Two torso shells of a serving robot, 3 mm ABS, meet edge to edge in a seam over each shoulder. The seam needs backing from inside, fixed to the front shell, so that the edges stay flush when a hand presses on the shoulder with 50 N. The back shell must still pull straight off.

Measured from the body's centre line and the floor, the skin's outside runs through these half widths: 157 mm at 1,140, 155 at 1,164, 147 at 1,178, 128 at 1,186 and 80 at 1,190, then level to the neck. A steel shoulder bar lies below, with its top at 1,120, and a neck tube 30 mm in diameter stands on the centre line. There is one seam on each side, so 400 pieces a year.

This is a flat strip lying in the plane of the seam and curved like the shoulder. Routing it from 8 mm ABS sheet gives that outline directly, and ABS welds to the shell with solvent. A formed shell can't have such a rib of its own.

The 8 mm thickness is shared: 4 mm bonded in the front shell and 4 mm standing out, over which the back shell slides. A press on the back shell's edge lands on the rib and can hardly make a step.

With the rib alone, a press on the front shell's edge still can: the rib goes down with it, and nothing draws the back edge after. Taken alone, held at the side of the shoulder and pressed with 50 N 70 mm further in, the rib gives 50 × 70³ / (3 × 2,200 × 612) = 4.2 mm. The shell lessens that, but the edges don't stay flush. The back shell's designer is therefore asked for two ABS hooks on each side, 20 mm wide, with their middles 60 and 110 mm from the centre line. Each is bonded in 1 mm behind the rib on a foot 12 mm deep, and has a tongue 5 mm thick, chamfered at its tip, that reaches 8 mm under the rib's inner edge with 0.2 mm of play. A shim sets that play while the hooks are bonded in, with both shells together on the bench. They tie the edges together both ways, and still slide straight off.

Pressed with 50 N midway between two hooks, the rib gives 50 × 50³ / (48 × 2,200 × 612) = 0.1 mm. With the play that makes a step of about 0.3 mm, a tenth of the wall, which passes as flush. From the inner hook to the neck the rib's end is free, but there a collar 99 mm across covers the seam, so no hand presses on it. The need is met only with these hooks. They belong to the back shell, so the program below draws the rib alone, and its inner edge stays bare for them.

The outer edge follows the inside of the 3 mm wall with 0.28 mm left for bond and curvature. The strip is just under 10 mm wide, which stiffens the thin shell where it is nearly flat.

It starts 4 mm above the shoulder bar, follows the curve and runs on level toward the neck, ending 4 mm from the tube. The frame can therefore shift a little without pushing on the shells.

CAD program (build123d, mm):

```python
"""Shoulder rib, drawn lying flat: x runs out from the body's centre line, y up from the floor, and the seam is at z = 4."""

import math
from bisect import bisect
from functools import cache
from itertools import accumulate
from build123d import *

WALL = 3
SEAM = 0.09
BOND = 0.18
NECK_Z = 1190
BODY = [(8, 275, 275, 2), (42, 277, 277, 2), (75, 274, 274, 2), (112, 262, 262, 2), (180, 220, 222, 2), (265, 165, 170, 2.1),
        (350, 131, 135, 2.2), (400, 126, 126, 2.2), (460, 138, 127, 2.3), (535, 158, 134, 2.3), (630, 171, 139, 2.3),
        (730, 157, 127, 2.3), (800, 131, 110, 2.4), (866, 111, 97, 2.5), (905, 111, 94, 2.7), (940, 122, 96, 2.9),
        (970, 134, 100, 3.2), (1030, 151, 107, 3.7), (1095, 157, 108, 4), (1140, 157, 101, 4), (1164, 155, 83, 4),
        (1178, 147, 59, 4), (1186, 128, 34, 3.5), (NECK_Z, 80, 7, 3)]
RIB_T = 8
RIB_W = 10
RIB_GAP = 4
SHOULDER_Z = 1100
TUBE = 40
NECK_D = 30


def fair(rows, knots):
    """A natural cubic spline through the rows, as a function of the knots' measure."""
    steps = [b - a for a, b in zip(knots, knots[1:])]
    columns = []
    for values in zip(*rows):
        rates = [(b - a) / h for a, b, h in zip(values, values[1:], steps)]
        bends = [0.0] * len(rows)
        for _ in range(40):
            for k in range(1, len(steps)):
                bends[k] = (6 * (rates[k] - rates[k - 1]) - steps[k - 1] * bends[k - 1] - steps[k] * bends[k + 1]) / (2 * (steps[k - 1] + steps[k]))
        columns.append((values, bends))

    @cache
    def row(s):
        k = min(max(bisect(knots, s) - 1, 0), len(steps) - 1)
        t = (s - knots[k]) / steps[k]
        return [(1 - t) * v[k] + t * v[k + 1] - steps[k] ** 2 / 6 * t * (1 - t) * ((2 - t) * m[k] + (1 + t) * m[k + 1]) for v, m in columns]

    return row


def pillow(q, fullness):
    """The depth of a half section, from 0 at its seam (q = 0) to 1 at its crown (q = 1)."""
    return math.copysign(math.sqrt(1 - max(1 - q * q, 0) ** (fullness / 2)), q)


def normal(surface, s, angle):
    return (surface(s, angle + 1e-3) - surface(s, angle - 1e-3)).cross(surface(s + 1e-3, angle) - surface(s - 1e-3, angle)).normalized()


def spread(first, last, count):
    return [first + (last - first) * k / count for k in range(count + 1)]


BODY_KNOTS = [0, *accumulate(math.dist(a[:3], b[:3]) for a, b in zip(BODY, BODY[1:]))]
body_row = fair(BODY, BODY_KNOTS)


def body_surface(side):
    """Skirt and torso, in front of (-1) or behind (1) the side seams."""
    def surface(s, angle):
        z, wide, deep, fullness = body_row(s)
        return Vector(wide * math.cos(angle), side * SEAM + deep * pillow(math.sin(angle), fullness), z)

    return surface


@cache
def station(z):
    low, high = 0, BODY_KNOTS[-1]
    for _ in range(30):
        middle = (low + high) / 2
        low, high = (middle, high) if body_row(middle)[0] < z else (low, middle)
    return low


def lap_rib(outer, inner, thickness, run_on=None):
    """A flat strip between two curves, which backs a seam; with run_on, it goes on level to that x."""
    ends = [(run_on, edge[-1][1]) for edge in (outer, inner)] if run_on else []
    with BuildPart() as rib:
        with BuildSketch():
            with BuildLine():
                Spline(outer)
                Polyline(outer[-1], *ends, inner[-1])
                Spline(inner[::-1])
                Line(inner[0], outer[0])
            make_face()
        extrude(amount=thickness)
    return rib.part


surface, stations = body_surface(1), spread(station(SHOULDER_Z + TUBE / 2 + RIB_GAP), BODY_KNOTS[-1] - 1, 20)
outer, inner = ([(p.X, p.Z) for p in (surface(s, 0) - normal(surface, s, 0) * inset for s in stations)] for inset in (WALL + BOND + 0.1, WALL + RIB_W))

result = lap_rib(outer, inner, RIB_T, run_on=NECK_D / 2 + RIB_GAP)
```
